The foot of a small walking robot is turned by a servo at its front. Design the part that takes the turning force from the servo's horn down to the sole.

Taking the ankle axis as datum, with the foot level:
- The horn lies against the rear face. Its two arms point up and down, 24 mm tip to tip, with M1.6 screws at 6 mm and further holes at 8.2 mm. The M2 centre screw has a 4 mm head and is driven from the front.
- The sole's upper face is 17.5 mm below. It has two pockets, 3.3 mm square and 1.8 mm deep, 5.3 mm either side of centre. An M3 screw rises midway between them, 6 mm above that face.

The leg behind is 17 mm wide, and this part should match it. Loads: 0.18 N·m about the axis and 13 N down. 10,000 a year; pupils assemble it.

The turning force tries to rock this plate on the sole. It pivots on a lower corner about 7.5 mm from the centreline, so the M3 screw must hold 180 / 7.5 = 24 N. That is little for a steel nut, but a thread cut in plastic would wear each time pupils rebuild the foot. A T-slot therefore holds a nut 2.6 mm above the edge, gripped by two small ribs. The slot is 6.8 mm deep and clears the screw's tip by 0.8 mm. Two tabs beside it locate the plate.

The ribs stand 5.2 mm apart, because a standard M3 nut may be only 5.32 mm across its flats. A gap of 5.4 mm would miss such a nut by 0.08 mm, and it could drop out while pupils assemble the foot. The largest nut, 5.5 mm, crushes each rib by 0.15 of the 0.25 mm that it stands out from the pocket's wall.

The weakest section is at the nut, where 11.3 of 17 mm remains. The slot is open below, so the two sides bend as separate legs, each 5.65 mm wide with a section modulus of 3 × 5.65² / 6 = 16 mm³. The leg at the pivoting corner takes 24 N from the sole, 1.8 mm outside its middle, and half the nut's pull, 12 N, 3.5 mm inside it: 24 × 1.8 + 12 × 3.5 = 85 N·mm. With the 12 N of compression that remains on its 17 mm², the stress is 85 / 16 + 12 / 17 = 6 MPa. ABS yields at about 40 MPa, so 3 mm is ample.

The plate is 33 mm high and ends 3.5 mm above the horn's upper tip, so the horn's upper arm is backed over its whole length. The lower arm's tip lies over the end of the slot. A 5 mm hole passes the centre screw's head. It is a flat moulding with no slides.

The model, in build123d:

```python
"""Front upright."""

from build123d import *

LEG_T = 3  # the plate's thickness
EDGE_R = 0.6  # round on the rim of every plate
PIN_SCREW_HOLE = 1.8  # for the horn's M1.6 screws
M3_NUT_AF, M3_NUT_H = 5.5, 2.4
SIDES = (1, -1)  # either side of a centre
HORN_SCREW_R, HORN_SPARE_R = 6, 8.2
HORN_CENTRE_HOLE, HORN_SPARE_HOLE = 5, 1.2
ANKLE_Z = 21.5
LEG_W = 17
SOLE_T = 4
UPRIGHT_TOP, UPRIGHT_CORNER_R = 37, 2
TAB_W = 3
TAB_H = 1.5
TAB_PITCH = 10.6
SLOT_W, NUT_POCKET = 3.2, (M3_NUT_AF + 0.2, M3_NUT_H + 0.2)  # T-slot for an ISO 4032 M3 nut
CRUSH_GAP, CRUSH_R = M3_NUT_AF - 0.3, 0.6  # two ribs in the pocket grip the nut's flats, which may be only 5.32 apart
FOOT_NUT_DEPTH, FOOT_SLOT_DEPTH = 2.6, 6.8


def round_rim(plate):
    """Rounds both edges of a plate's outline."""
    ends = plate.faces().sort_by(Axis.Z)
    fillet(ends[0].outer_wire().edges() + ends[-1].outer_wire().edges(), EDGE_R)


def holes(d, points):
    with Locations(*points):
        Hole(d / 2)


def horn_seat(turn=0, spares=True):
    """Holes for a horn at the origin, its two screws on the y axis until turned."""
    with Locations(Rot(0, 0, turn)):
        Hole(HORN_CENTRE_HOLE / 2)
        holes(PIN_SCREW_HOLE, [(0, s * HORN_SCREW_R) for s in SIDES])
        if spares:
            holes(HORN_SPARE_HOLE, [(0, s * HORN_SPARE_R) for s in SIDES])


def tabbed_edge(at, inward, nut_depth, slot_depth):
    """Two locating tabs on a plate's edge, and between them the T-slot that traps an M3 nut."""
    with Locations(Location((*at, LEG_T / 2), inward - 90)):
        with Locations(*[(s * TAB_PITCH / 2, (1 - TAB_H) / 2) for s in SIDES]):
            Box(TAB_W, TAB_H + 1, LEG_T)
        Box(SLOT_W, 2 * slot_depth, 2 * LEG_T, mode=Mode.SUBTRACT)
        with Locations((0, nut_depth + NUT_POCKET[1] / 2)):
            Box(*NUT_POCKET, 2 * LEG_T, mode=Mode.SUBTRACT)
            with GridLocations(CRUSH_GAP + 2 * CRUSH_R, 0, 2, 1):
                Cylinder(CRUSH_R, LEG_T)


def strip(low, high, low_r, high_r):
    """Outline of a leg plate or upright, from `low` to `high` about the ankle axis."""
    with BuildSketch() as outline:
        with Locations((0, low)):
            Rectangle(LEG_W, high - low, align=(Align.CENTER, Align.MIN))
        fillet(outline.vertices().group_by(Axis.Y)[0], low_r)
        fillet(outline.vertices().group_by(Axis.Y)[-1], high_r)
    return outline.sketch


with BuildPart() as plate:
    extrude(strip(SOLE_T - ANKLE_Z, UPRIGHT_TOP - ANKLE_Z, 1, UPRIGHT_CORNER_R), amount=LEG_T)
    round_rim(plate)
    tabbed_edge((0, SOLE_T - ANKLE_Z), 90, FOOT_NUT_DEPTH, FOOT_SLOT_DEPTH)
    horn_seat()

result = plate.part
```
